We join two valve bodies, with a 10 mm spacer between them, by a jaw in front and another behind. This is the front jaw. Measure from the bodies' front faces and from the middle of the spacer.

Each body has a pocket 3.5 mm wide, 17 mm high and 2 mm deep. Its near edge is 8 mm from the middle, and its walls lean 20°. The spacer's boss, 10 mm square, stands 3.5 mm proud of the faces and has an M4 thread 8 mm deep. An M4x10 cap screw, head 7 x 4 mm, pulls with 1,500 N; reckon with friction of 0.15.

Air pushes the bodies apart with 570 N at 1.0 MPa and 860 N at proof. The joint must come apart again for service. A gauge starts 20 mm in front of the faces, and the bodies' collars leave 25 mm of width. Yearly need: 100,000, for use indoors.

One screw has to pull two bodies together, so the jaw carries two wedges that bear on the pockets' 20° flanks. Each flank takes half the screw's pull and presses its body inward with 750 N / tan(20° + 8.5°) = 1,380 N. The air pushes midway between the two jaws, so each has to hold half of the 860 N at proof, 430 N. Both jaws must be fitted before air is let in: one alone pulls at the bodies' edge, and the air would tilt them open on the other side. As 20° is well above the friction angle of 8.5°, the wedges come free when the screw is loosened.

The jaw stands 0.5 mm off the faces and the wedges 0.5 mm off the pocket floors, so the pull always ends on the flanks.

A wedge is 2.5 mm thick at its root and bends there with 1,380 N × 1.25 mm / 18 mm³, about 100 MPa. That rules out plastic; aluminium A380 yields near 160 MPa. It is die-cast, and all openings lie along the draw, so it needs no slides or machining. The recess clears the boss by 0.9 mm in depth, and the screw head sits flush.

CAD program (FreeCAD, mm):

```python
"""Clamp. Origin on the bodies' face, z outward. The jaw stands off them by what its screw can take up."""

import FreeCAD as App
import Part
from FreeCAD import Vector
from math import radians, tan

SPACER_T = 10
POCKET_H = 17
POCKET_DEPTH = 2
POCKET_EDGE = 3
WEDGE = 20
JAW_W = 20.7
JAW_H = 27
JAW_TOP = 12.7
JAW_DEPTH = 11
JAW_SEAT = 7
JAW_GAP = 0.5


def slope(degrees):
    return tan(radians(degrees))


def rectangle(w, h, z, x=0):
    """A w by h outline at height z, centred on x."""
    return Part.makePolygon([
        Vector(x - w / 2, -h / 2, z),
        Vector(x + w / 2, -h / 2, z),
        Vector(x + w / 2, h / 2, z),
        Vector(x - w / 2, h / 2, z),
        Vector(x - w / 2, -h / 2, z),
    ])


def rounded_square(size, r, z):
    """A square outline at height z with corners of radius r."""
    c = size / 2 - r
    arcs = [
        Part.makeCircle(r, Vector(x, y, z), Vector(0, 0, 1), 90 * i, 90 * i + 90)
        for i, (x, y) in enumerate(((c, c), (-c, c), (-c, -c), (c, -c)))
    ]
    edges = []
    for i, arc in enumerate(arcs):
        following = arcs[(i + 1) % 4]
        edges += [arc, Part.makeLine(arc.Vertexes[-1].Point, following.Vertexes[0].Point)]
    return Part.Wire(edges)


def rod(d, start, end, draft):
    """A round of diameter d at start, which narrows down toward end by its draft."""
    length = start - end
    return Part.makeCone(d / 2, d / 2 - length * slope(draft), length, Vector(0, 0, start), Vector(0, 0, -1))


inner = SPACER_T / 2 + POCKET_EDGE
clamp = Part.makeLoft([
    rectangle(JAW_W, JAW_H, JAW_GAP),
    rectangle(JAW_W - 0.1, JAW_H - 0.1, 2.5),
    rectangle(JAW_TOP, JAW_TOP, JAW_DEPTH),
], True, True)

wedges = []
for way in (-1, 1):
    outlines = []
    for z, outer in ((JAW_GAP, JAW_W / 2), (JAW_GAP - POCKET_DEPTH, JAW_W / 2 - 0.1)):
        outlines.append(rectangle(
            outer - inner + z * slope(WEDGE),
            POCKET_H - 0.6 + 2 * z * slope(WEDGE),
            z,
            way * (inner - z * slope(WEDGE) + outer) / 2,
        ))
    wedges.append(Part.makeLoft(outlines, True, True))
clamp = clamp.multiFuse(wedges).removeSplitter()

# room for the spacer's boss
inset = (4.4 - JAW_GAP) * slope(3)
room = Part.makeLoft([
    rounded_square(11.4, 1, JAW_GAP),
    rounded_square(11.4 - 2 * inset, 1 - inset, 4.4),
], True, True)
clamp = clamp.cut(room)
clamp = clamp.cut(rod(8.3, JAW_DEPTH, JAW_SEAT, 3))
clamp = clamp.cut(rod(4.8, JAW_SEAT, 3, 3))

result = clamp
Part.show(result)
```
